- This is the housing round the motor of a drone's spray atomizer; it also carries the atomizer.
- Datum: the centre of its lower face; z up.
- Inside: a motor 43 mm across and 38 high, standing on the plate below.
- Below: a round plate, 54 mm across without its four ears, held through them by four 3.5 mm thread-forming screws from underneath at (±22, ±22).
- Above: a flat support at z 68. Four 4.2 mm thread-forming screws come down on a 13 mm radius, at 45° to the x axis; cables enter through a 12 mm hole at the centre.
- Beside: a valve whose body begins at x 31. Its 3.2 mm lead enters at z 44 through a grommet for a 10 mm hole.
- Load: under 0.5 kg, at up to 3.1 times its weight.
- Spray and rinsing water. 40,000 a year.

Motor and plate go in from below and the screws come from both ends, so a bell that is open at the bottom suits: one moulding in PA6-GF30, drawn along its axis.

It is 54 mm across, flush with the plate, which leaves 3 mm round the motor's foot, 2.3 mm round its top, where the draft has narrowed the bell, and 4 mm to the valve. Walls are 2.5 mm. Above the motor the side curves in to a flat top with a 12 mm hole for the cables.

Four bosses hang 13 mm down from the top for the support's screws. They end 17 mm above the motor, and the cables turn in that space. The plate's screws stand outside the wall, so four ears carry them at the foot, on the diagonals and away from the valve.

The lead's hole runs across the mould's draw. I drill it in a jig, which spares a side core.

CAD program (CadQuery, mm):

```python
"""Atomizer sleeve."""

import math
import cadquery as cq

DRAFT = 1
RIB_DRAFT = 0.6
WALL = 2.5
PILOT = {2.9: 2.4, 3.5: 2.9, 4.2: 3.4}
LANCE_END = -110
SLEEVE_END = -178
ATOMIZER_D = 54
LANCE_SCREW_R, VALVE_TURN = 13, 45
FEED_SCREWS = [(x, y) for x in (-22, 22) for y in (-22, 22)]
VALVE_LEAD_Z = 44
GROMMET_HOLE = 10


def polar(r, count, start=0):
    return [(r * math.cos(a), r * math.sin(a)) for a in (math.radians(start + 360 * k / count) for k in range(count))]


SLEEVE_SCREWS = polar(LANCE_SCREW_R, 4, VALVE_TURN)


def pilots(screw, places, mouth, end):
    """Cored holes for thread-forming screws."""
    return (
        cq.Workplane("XY", origin=(0, 0, mouth))
        .pushPoints(places)
        .circle(PILOT[screw] / 2)
        .extrude(end - mouth, taper=RIB_DRAFT)
    )


def spun(profile):
    """Revolves a profile of (radius, z) about the Z axis; a third number rounds that corner."""
    points = [p[:2] for p in profile]
    sketch = cq.Sketch().polygon([*points, points[0]])
    for r, z, *corner in profile:
        if corner:
            nearest = cq.selectors.NearestToPointSelector((r, z, 0))
            sketch = sketch.reset().vertices(nearest).fillet(corner[0]).reset()
    return cq.Workplane("XZ").placeSketch(sketch).revolve(360, (0, 0, 0), (0, 1, 0))


def feed_ear(x, y):
    """A screw boss on a web that widens toward the sleeve wall."""
    r, root_r = 4.5, 8.5
    distance, reach = math.hypot(x, y), ATOMIZER_D / 2 - 6
    s = (root_r - r) / (distance - reach)
    c = math.sqrt(1 - s * s)
    return (
        cq.Workplane("XY")
        .moveTo(reach + root_r * s, -root_r * c)
        .lineTo(distance + r * s, -r * c)
        .threePointArc((distance + r, 0), (distance + r * s, r * c))
        .lineTo(reach + root_r * s, root_r * c)
        .close()
        .extrude(12, taper=DRAFT)
        .cut(cq.Workplane("XY", origin=(0, 0, -1)).circle((ATOMIZER_D - WALL) / 2).extrude(14))
        .rotate((0, 0, 0), (0, 0, 1), math.degrees(math.atan2(y, x)))
    )


def atomizer_sleeve_moulding():
    r, h = ATOMIZER_D / 2, LANCE_END - SLEEVE_END
    piece = spun([(r - WALL, 0), (r, 0), (r - 0.9, h - 18, 20), (r - 3.5, h, 2), (6, h), (6, h - WALL), (r - 5.7, h - WALL), (r - 0.9 - WALL, h - 18.2, 17.5)])
    bosses = (
        cq.Workplane("XY", origin=(0, 0, h - WALL))
        .pushPoints(SLEEVE_SCREWS)
        .circle(8.6 / 2)
        .extrude(WALL - 13, taper=DRAFT)
    )
    piece = piece.union(bosses)
    for x, y in FEED_SCREWS:
        piece = piece.union(feed_ear(x, y))
    return piece.cut(pilots(4.2, SLEEVE_SCREWS, h, h - 13)).cut(pilots(3.5, FEED_SCREWS, 0, 12))


valve_way = (
    cq.Workplane("YZ", origin=(ATOMIZER_D / 2 - 0.8, 0, VALVE_LEAD_Z))
    .workplane(offset=1)
    .circle(GROMMET_HOLE / 2)
    .extrude(-6)
)

result = atomizer_sleeve_moulding().cut(valve_way)
```
